- Turns a rising stream of disinfectant mist 45° off the vertical; staff swivel it by hand and can lift it off for cleaning.
- Datum: the top end of the upright pipe it sits on. The pipe is 75 mm outside and 70.4 mm inside.
- An O-ring of 1.5 mm cord lies in the pipe's groove, 73 mm across at the root, 12 mm below the datum. It wants about 12% squeeze.
- At the other end a separate outlet socket is cemented on: its seat is 73.2 mm across and 3 mm deep, and the passage behind it 69 mm.
- Condensed liquid must run back into the pipe.
- 500 a year, within a small budget for tools.

A bent tube with a good sealing bore suits injection moulding, if the mould stays simple. I use ABS, two halves that part along the bend, and one sliding core for the whole inside.

That core is straight. At 45° and a bend radius of 38 mm the passage moves aside so little that a straight core still forms nearly all of it, and only a few millimetres on the inside of the bend, at the outlet, are lost. The ledge there can hold a few drops. An outlet socket would need a second core on the slant, so this piece ends in a short 73 mm spigot instead.

The lower socket is 37 mm long and 79 mm outside, and stops on the pipe's end after 34.5 mm. Its bore tapers from 76.1 to 75.4 mm for draft; where the O-ring lies it leaves 1.3 mm for the 1.5 mm cord. Above the stop the passage is about 69 mm wide, narrower than the pipe's bore, so drops fall back inside the pipe.

The model, in CadQuery:

```python
"""Nozzle elbow; z = 0 is the lower socket's rim, 34.5 below the pipe's top end."""

import math
import cadquery as cq

sin, cos, tan = (lambda a, f=f: f(math.radians(a)) for f in (math.sin, math.cos, math.tan))
ELBOW_OD, ELBOW_BORE, ELBOW_SOCKET, ELBOW_BODY, ELBOW_WALL, ELBOW_R, ELBOW_ANGLE = 79, 75.4, 37, 73, 2, 38, 45
ELBOW_SEAT, MOUTH_SEAT = 34.5, 3
RIGHT = (1, 0, 0)


def turned(profile, plane="XZ"):
    """A profile of (radius, z) points, revolved about the plane's upright axis."""
    return cq.Workplane(plane).polyline(profile).close().revolve(360, (0, 0), (0, 1))


def elbow_bend(d, spigot):
    """The bend, and the spigot that enters the mouth; its end is coned for draft."""
    bend = (
        cq.Workplane("XY", origin=(0, 0, ELBOW_SOCKET))
        .circle(d / 2)
        .revolve(ELBOW_ANGLE, (0, ELBOW_R), (-1, ELBOW_R))
    )
    end = cq.Plane(
        origin=(0, ELBOW_R * (1 - cos(ELBOW_ANGLE)), ELBOW_SOCKET + ELBOW_R * sin(ELBOW_ANGLE)),
        xDir=RIGHT,
        normal=(0, -cos(ELBOW_ANGLE), sin(ELBOW_ANGLE)),
    )
    return bend.union(turned([(0, 0), (d / 2, 0), (d / 2, spigot), (0, spigot + d / 2 * tan(4))], end))


def elbow_core():
    """The passage, as one straight core draws it."""
    bore, passage = ELBOW_BORE / 2, ELBOW_BODY / 2 - ELBOW_WALL
    top = ELBOW_SOCKET + 2 * ELBOW_R
    return (
        elbow_bend(2 * passage, MOUTH_SEAT + 1)
        .intersect(turned([(0, ELBOW_SOCKET), (passage - 0.05, ELBOW_SOCKET), (passage - 0.8, top), (0, top)]))
        .union(turned([(0, -20), (bore + 0.35, -20), (bore + 0.35, 0), (bore, ELBOW_SEAT), (passage + 0.2, ELBOW_SEAT), (passage + 0.1, ELBOW_SOCKET), (0, ELBOW_SOCKET)]))
    )


result = (
    elbow_bend(ELBOW_BODY, MOUTH_SEAT - ELBOW_WALL * tan(4))
    .union(turned([(0, 0), (ELBOW_OD / 2, 0), (ELBOW_OD / 2, ELBOW_SOCKET - 0.5), (ELBOW_BODY / 2, ELBOW_SOCKET), (0, ELBOW_SOCKET)]))
    .cut(elbow_core())
)
```
